Background: an operator works a robot's switches on a small sloping console. Its lower half is a tray, and this part is the cover that carries the switches.
- Datum: tray underside z = 0, its rear end x = 0, centre line y = 0.
- Tray: 132 mm wide outside, side walls 26 mm high, front wall 39.5 mm high ending at x = 146.
- Side threads: M3 at x = 28, 66 and 104, z = 21, both sides.
- Four toggle switches and one push button, each with a 6 mm threaded bush 7 mm long and a 2 mm nut. Toggles need 30 mm spacing for fingers.
- Leads leave at the rear.
- A push of 50 N anywhere on top.
- It must lift off with the switches in place. Three a year.

A channel that drops over the tray gives access from three sides once six screws are out. I fold it from 2 mm 5052 sheet, cut first with all its holes, then painted.

The inside width is 133 mm, 1 mm more than the tray's outside. At 132 mm there would be no play, and some 0.1 mm of paint inside each leg would make it about 0.2 mm too narrow, so the hood would bind and scrape. At 133 mm, 0.8 mm of play is left after painting; the screws then draw the legs in. The top's underside lies at z = 40, half a millimetre above the front wall. The legs come down to z = 17, so they overlap the tray's walls by 9 mm and cover the screw line. The rear end stays open for the leads.

A 50 N push in mid-span gives 1.66 N m. If only 60 mm of the length helps, that is about 42 MPa, so 2 mm is enough. It also leaves 5 mm of each bush above the sheet for its nut.

The toggles stand in a row at x = 128. The push button sits apart at x = 96, so that it is not pressed by mistake.

The part in CadQuery (millimetres):

```python
"""Panel hood."""

import cadquery as cq

CLEAR = {2.5: 2.9, 3: 3.4, 4: 4.5, 5: 5.5, 6: 6.6}
PANEL_L = 146
PANEL_W = 132
HOOD_T = 2
HOOD_PLAY = 0.5  # on each side of the tray, before paint
PANEL_SIDE = 26
PANEL_H = 42
PANEL_SCREWS = (28, 66, 104)
TOGGLES = (-45, -15, 15, 45)  # computer, arms, jets, float
RESET_AT = (96, -45)  # arms the drives after a stop


def block(width, top, r):
    """A block as long as the hood, with its long top edges rounded."""
    bottom = PANEL_SIDE - 9
    return (
        cq.Workplane("XY", origin=(6, 0, bottom))
        .box(PANEL_L - 6, width, top - bottom, centered=(False, True, False))
        .edges("|X and >Z")
        .fillet(r)
    )


TOGGLE_X = PANEL_L - 18

t, y = HOOD_T, PANEL_W / 2 + HOOD_PLAY + HOOD_T / 2

# bent strip, with inside radii of one thickness
hood = block(2 * y + t, PANEL_H, 2 * t).cut(block(2 * y - t, PANEL_H - t, t))

hood = (
    hood.copyWorkplane(cq.Workplane("XZ", origin=(0, -y - t / 2, 0)))
    .pushPoints([(x, PANEL_SIDE - 5) for x in PANEL_SCREWS])
    .hole(CLEAR[3])
)
hood = (
    hood.copyWorkplane(cq.Workplane("XY", origin=(0, 0, PANEL_H)))
    .pushPoints([(TOGGLE_X, y) for y in TOGGLES] + [RESET_AT])
    .hole(6.2, t)
)

result = hood
```
